This piece carries one motor of a folding drone. Datum: fold axis on the ground; x toward the motor, z up; mm.
1. It turns 125° on a 3.4 post, between a shoulder at z 10.3 and a face at z 15.2, in a horn of radius 5 whose opening passes a beam 3.7 wide. A ramped pad under the horn's rim, at z 15.02, nips the opened arm.
2. A springy 90° bump, its tip 3.08 from the axis, stands opposite the opened arm and must click at both ends.
3. Motor at x 18.5: can 6 × 15, front face z 20.2. Propeller hub above it: 4.3 across, from z 21.2.
4. Two 0.5 leads run from the can's bottom to the post.
5. A foot closes it at z 5 and hooks over an edge of radius 4.2 at z 10.
6. Loads: 15 N upward at the foot; 0.37 N·m at each stop.
7. Warm, damp summers. 800,000 yearly.

Knocks and a press fit both ask for a tough plastic, so the arm is moulded in PA6, with both bores along the draw.

The beam is a channel open below: 3.7 mm wide, 4.75 mm high at the horn, with a 1.15 mm roof. The 15 N knock gives 15 × 13.5 = 203 N·mm at the horn's rim. Over about 9.4 mm³ that is 22 MPa, against some 40 MPa for damp PA6. The leads lie in the channel, gripped by three staggered ribs.

The cup holds the can on a 3 mm land of 5.9 mm bore. That 0.1 mm of grip exceeds the roughly 0.07 mm that damp PA6 grows. Three crush ribs steady the can lower down, and two lugs stop its front face beside the shaft.

The eye has a 3.5 mm bore and is 4.75 mm high, which leaves 0.15 mm of end play as it turns. Once the arm is open, the pad under the horn's rim takes that up and presses 0.03 mm more. The eye's two notches lie 3.5° and 1.5° past the stops, so the bump presses the arm home.

The model, in build123d:

```python
"""Arm."""

import functools
import math
from build123d import *

ARM = 18.5  # fold axis to rotor axis
FOLD = 125  # from the body's side to the diagonal
DRAFT = 0.6  # ribs and pockets
SHUT_OFF = 3  # where a blade of the mould shuts on its other half
SEAM = 15.2
EYE_R = 3.5
POST_D = 3.4
POST_PLAY = 0.1
SHOULDER_Z = 10.3
END_PLAY = 0.15
FINGER_AT = 4.2
FINGER_HEAD = 13.9
DETENT, DETENT_FLAT = 0.42, 0.4  # depth and land of the 90 degree notch, which lets go at about 16 mN m
OPEN_OVERRUN, SHUT_OVERRUN = 3.5, 1.5  # degrees that each notch lies past its stop: the bump stays on its flank and presses the arm against stop and post
BEAM_W, CHANNEL_W, ARM_ROOF, EYE_WALL, GUSSET = 3.7, 1.4, 1.15, 0.75, 5.4
PINCH_X, PINCH_PITCH, PINCH_GAP, PINCH_H = 9.5, 2.2, 0.75, 2  # three staggered ribs in the channel grip the leads in a wave
CUP_R, CUP_TOP = 3.7, 17
BAND_R, BAND_TOP, GRIP_ARC = 4.2, 10, 14
LUG_W, LUG_REACH, LUG_T = 2.4, 2.35, 0.7
MOTOR_D = 6
MOTOR_TOP, CUP_Z = 20.2, 5  # the can's front face and the cup's underside
LAND, LAND_GRIP, RIB_GRIP = 3, 0.1, 0.08  # a straight land grips the can by more than damp, warm nylon grows, and three crush ribs steady it below
FOOT_R = 4.9
EYE_Z0, EYE_Z1 = SHOULDER_Z, SEAM - END_PLAY


def tan(degrees):
    return math.tan(math.radians(degrees))


def rib(x0, x1, y0, y1, z0, z1, draft=DRAFT):
    """A square-cornered block from z0 to z1, narrowing by the draft."""
    with BuildPart() as solid:
        for z, less in ((z0, 0), (z1, 2 * abs(z1 - z0) * tan(draft))):
            with BuildSketch(Plane.XY.offset(z)):
                with Locations(((x0 + x1) / 2, (y0 + y1) / 2)):
                    Rectangle(abs(x1 - x0) - less, abs(y1 - y0) - less)
        loft(ruled=True)
    return solid.part


def turned(*profile, arc=360):
    """Points (r, z) revolved about z; less than a turn lies evenly about +x."""
    with BuildPart() as solid:
        with BuildSketch(Plane.XZ.rotated((0, 0, -arc / 2))):
            with BuildLine():
                Polyline(*profile, close=True)
            make_face()
        revolve(axis=Axis.Z, revolution_arc=arc)
    return solid.part


def peg(d, z0, z1, draft=0.0, lead=0.0):
    """A round pin from its root at z0 to its tip at z1, with a lead-in there."""
    tip, back = d / 2 - abs(z1 - z0) * tan(draft), math.copysign(lead, z1 - z0)
    return turned((0, z0), (d / 2, z0), *([(tip, z1 - back)] if lead else []), (tip - lead, z1), (0, z1))


def detent_shape(z0, z1, draft=0.0):
    """The bump, and with draft the notch, on the -x side of the eye."""
    run = FINGER_AT - EYE_R + DETENT
    with BuildPart() as wedge:
        for z in (z0, z1):
            tip = DETENT - EYE_R + (z - FINGER_HEAD) * tan(draft)
            with BuildSketch(Plane.XY.offset(z)):
                Polygon((tip, -DETENT_FLAT / 2), (tip, DETENT_FLAT / 2), (tip - run, DETENT_FLAT / 2 + run), (tip - run, -DETENT_FLAT / 2 - run), align=None)
        loft(ruled=True)
    return wedge.part


def under_arm(reach=30):
    """All that lies below the arm's lower edge, which sweeps down from the eye to the cup."""
    with BuildPart() as below:
        with BuildSketch(Plane.XZ):
            with BuildLine():
                heel = ARM - BAND_R - 0.3
                Polyline((heel, CUP_Z), (ARM + reach, CUP_Z), (ARM + reach, -reach), (-reach, -reach), (-reach, EYE_Z0), (heel - GUSSET, EYE_Z0))
                TangentArc((heel - GUSSET, EYE_Z0), (heel, CUP_Z), tangent=(1, 0))
            make_face()
        extrude(amount=reach, both=True)
    return below.part


def lug_width():
    """What lies between the lugs' flanks above the cup, in the motor's axes; they lean as the blade that forms their hooks does."""
    half = LUG_W / 2 + 0.1 - (CUP_TOP - BAND_TOP) * tan(DRAFT)
    return rib(-half, half, -FOOT_R, FOOT_R, CUP_TOP, MOTOR_TOP + LUG_T, SHUT_OFF)


def arm_hollows():
    """The motor's seat, relieved below its land, and the lead channel, which also slits the cup."""
    r, grip, relief = (MOTOR_D - LAND_GRIP) / 2, (MOTOR_D - RIB_GRIP) / 2, MOTOR_D / 2 + 0.04
    mouth = relief + (CUP_TOP - LAND - CUP_Z) * tan(DRAFT)
    with BuildPart() as hollows:
        with Locations((ARM, 0)):
            add(turned((0, CUP_Z - 1), (mouth, CUP_Z - 1), (mouth, CUP_Z), (relief, CUP_TOP - LAND - 0.3), (r, CUP_TOP - LAND), (r, MOTOR_TOP), (0, MOTOR_TOP)))
            with PolarLocations(0, 3):
                add(turned((mouth + 0.1, CUP_Z + 0.1), (mouth + 0.1, CUP_TOP - LAND), (grip, CUP_TOP - LAND), (grip, CUP_Z + 0.8), arc=GRIP_ARC), mode=Mode.SUBTRACT)
        add(rib(POST_D / 2 + EYE_WALL, ARM - 1, -CHANNEL_W / 2 - 0.05, CHANNEL_W / 2 + 0.05, CUP_Z - 1, EYE_Z1 - ARM_ROOF))
        for k, side in ((-1, 1), (0, -1), (1, 1)):
            x = PINCH_X + k * PINCH_PITCH
            add(rib(x - 0.4, x + 0.4, side * (PINCH_GAP - CHANNEL_W / 2), side * BEAM_W / 2, EYE_Z1, EYE_Z1 - ARM_ROOF - PINCH_H), mode=Mode.SUBTRACT)
    return hollows.part


@functools.cache
def make_arm():
    r = (POST_D + POST_PLAY) / 2
    with BuildPart() as arm:
        add(rib(0, ARM, -BEAM_W / 2 - (EYE_Z0 - CUP_Z) * tan(DRAFT), BEAM_W / 2 + (EYE_Z0 - CUP_Z) * tan(DRAFT), CUP_Z, EYE_Z1))
        fillet(arm.edges().filter_by(Axis.X).group_by(Axis.Z)[-1], 0.7)
        add(peg(2 * EYE_R + 0.06, EYE_Z0, EYE_Z1, DRAFT))
        # Cup, with the band that the foot hooks over, and two lugs over the can
        with BuildPart(mode=Mode.PRIVATE) as cup:
            lug_top = MOTOR_TOP + LUG_T
            add(turned((0, CUP_Z), (BAND_R, CUP_Z), (BAND_R - 0.07, BAND_TOP), (CUP_R, BAND_TOP), (CUP_R - 0.09, CUP_TOP), (0, CUP_TOP)))
            with BuildPart():
                add(turned((0, BAND_TOP), (BAND_R - 0.07, BAND_TOP), (BAND_R - 0.21, lug_top - 0.2), (BAND_R - 0.41, lug_top), (LUG_REACH, lug_top), (LUG_REACH, MOTOR_TOP), (0, MOTOR_TOP)))
                add(rib(-LUG_W / 2 - 0.1, LUG_W / 2 + 0.1, -FOOT_R, FOOT_R, BAND_TOP, CUP_TOP) + lug_width(), mode=Mode.INTERSECT)
        with Locations((ARM, 0)):
            add(cup.part)
        add(under_arm(), mode=Mode.SUBTRACT)
        add(arm_hollows(), mode=Mode.SUBTRACT)
        # Bore of the eye and the two notches of the detent
        add(turned((0, EYE_Z0), (r + 0.3, EYE_Z0), (r, EYE_Z0 + 0.3), (r, EYE_Z1 - 0.3), (r + 0.3, EYE_Z1), (0, EYE_Z1)), mode=Mode.SUBTRACT)
        with Locations(Rot(0, 0, OPEN_OVERRUN), Rot(0, 0, -FOLD - SHUT_OVERRUN)):
            add(detent_shape(EYE_Z0, EYE_Z1, 1.5 * DRAFT), mode=Mode.SUBTRACT)
    return arm.part


result = make_arm()
```
